Each front corner of a robotic mower rests on a swivelling wheel. Design the fork that joins the wheel to its upright spindle, 100,000 a year. Heights are above the ground.

- Spindle: 7.94 mm diameter, with a 16 mm knurled foot below a 12 mm collar. The collar's underside is at 103 mm.
- Wheel: 40 mm radius, hub 34.8 mm wide. Its axis lies 22 mm behind the spindle and 40 mm up.
- Wheel axle: a 5.9 mm pin with 45 mm between its head and its clip.
- Fixed chassis parts start at 104 mm, and the fork turns freely under them.
- Load: 25 N steady, and 150 N upward on the wheel in a knock.
- Grass and mud must not pack round the wheel. The fork is often wet.

The knock bends the spindle in its socket with 150 x 22 = 3,300 N mm. Over the 16 mm foot the peak pressure is 6 x 3,300 / (7.9 x 16²) = 10 MPa, which PA6-GF30 carries easily.

The socket is drilled to 7.9 mm, so the knurl bites when the spindle is pressed in. A 15 mm boss surrounds it and rises to 103 mm, where the collar takes the upright load. Crossed ribs tie the boss to the crown, and their lower edges clear the wheel by 5 mm.

Two cheeks about 3.9 mm thick run down to the axle and end 11 mm below it. They leave 1.4 mm of play beside the hub in total. Ahead of and behind the wheel the fork is open, so mud is carried out.

It is injection moulded. The core draws downward through the wheel space, and two side pins form the 6 mm axle holes. Only the socket needs drilling.

The model, in build123d:

```python
"""Caster fork."""

import math
from build123d import *

DRAFT = 1
CASTER_R = 40
TRAIL = 22
FORK_TOP = 97
FORK_ARCH = 85
FORK_HALF = 22
FORK_BORE = 7.9
SPINDLE_FOOT = 87
SPINDLE_COLLAR = 103


def outline(*corners):
    """A closed sketch through corners (u, v), or (u, v, radius) where they are rounded."""
    anticlockwise = sum(a[0] * b[1] - a[1] * b[0] for a, b in zip(corners, corners[1:] + corners[:1])) > 0
    face = Face(Wire.make_polygon([corner[:2] for corner in corners[::1 if anticlockwise else -1]]))
    for u, v, *radius in corners:
        if radius:
            face = face.fillet_2d(radius[0], [face.vertices().sort_by_distance((u, v, 0))[0]])
    return face


def oblong(length, width, radius, grow=0, at=(0, 0)):
    a, b = length / 2 + grow, width / 2 + grow
    return outline(*[(at[0] + u, at[1] + v, max(radius + grow, 0.3)) for u, v in ((-a, -b), (a, -b), (a, b), (-a, b))])


def prism(sketch, root, tip, draft=0):
    """The sketch extruded from the height root to the height tip, narrowing by the draft."""
    rise = Vector(0, 0, abs(tip - root))
    solid = Solid.extrude_taper(sketch, rise, draft) if draft else Solid.extrude(sketch, rise)
    return Pos(0, 0, root) * (solid if tip > root else solid.mirror(Plane.XY))


def across(sketch, half=300):
    """A side view (x, z) extruded across the mower."""
    return Plane.XZ * prism(sketch, -half, half)


def bosses(spots, root, tip, diameter, draft=DRAFT, mode=Mode.ADD):
    """Round features that have this diameter at their tip and widen toward their root."""
    wide = diameter / 2 + abs(tip - root) * math.tan(math.radians(draft))
    plane = Plane((0, 0, root), x_dir=(1, 0, 0), z_dir=(0, 0, tip - root))
    shape = Solid.make_cone(wide, diameter / 2, abs(tip - root), plane) if draft else Solid.make_cylinder(wide, abs(tip - root), plane)
    add([Pos(spot[0], spot[1]) * shape for spot in spots], mode=mode)


def holes(spots, mouth, floor, diameter, draft=0):
    """Holes that have this diameter at their floor."""
    bosses(spots, mouth, floor, diameter, draft, Mode.SUBTRACT)


def rib(start, end, root, tip, thick=2):
    """A drafted rib between two places."""
    run = Vector(*end) - Vector(*start)
    blade = prism(Face.make_rect(run.length, thick), root, tip, 0.5)
    return Pos(Vector(*start) + run / 2) * Rot(0, 0, math.degrees(math.atan2(run.Y, run.X))) * blade


def fork_outside():
    with BuildPart() as outside:
        add(prism(oblong(50, 2 * FORK_HALF + 0.4, 2, at=(9.5, 0)), 20, FORK_TOP, 0.6))
        fillet(outside.faces().sort_by(Axis.Z)[-1].edges(), 1.2)
        bosses([(0, 0)], FORK_TOP, SPINDLE_COLLAR, 15)
    return outside.part


def fork_hollow():
    """The room for the wheel, and all that lies under the cheeks."""
    under = outline((-60, 84), (-14, 84), (TRAIL - 8, CASTER_R - 11, 9), (TRAIL + 7.5, CASTER_R - 11, 9), (33, FORK_ARCH), (90, FORK_ARCH), (90, 0), (-60, 0))
    with BuildPart() as hollow:
        add(prism(oblong(42.5, 2 * FORK_HALF - 7.4, 1, at=(9.5, 0)), 20, FORK_TOP - 4, 0.6))
        holes([(0, 0)], FORK_TOP, SPINDLE_FOOT - 3, 15, DRAFT)
        add([rib((-14, 0), (32, 0), FORK_TOP, SPINDLE_FOOT - 2, 2.6), rib((0, -20), (0, 20), FORK_TOP, SPINDLE_FOOT - 2, 2.6)], mode=Mode.SUBTRACT)
        add(across(under, 80))
    return hollow.part


def fork_window():
    """The wheel runs out at the back."""
    return prism(oblong(20, 2 * FORK_HALF - 7.6, 1, at=(32, 0)), 22, FORK_ARCH, 0.6)


def fork_socket(cast):
    """It is cored, then drilled to size for the spindle's knurl."""
    with BuildPart() as socket:
        bosses([(0, 0)], SPINDLE_COLLAR, SPINDLE_FOOT - 3, *((6.8, DRAFT) if cast else (FORK_BORE, 0)))
    return socket.part


cast = False

with BuildPart() as fork:
    add(fork_outside())
    add([fork_hollow(), fork_window(), fork_socket(cast)], mode=Mode.SUBTRACT)
    with Locations((TRAIL, 0, CASTER_R)):
        Cylinder(3, 60, rotation=(90, 0, 0), mode=Mode.SUBTRACT)

result = fork.part
```
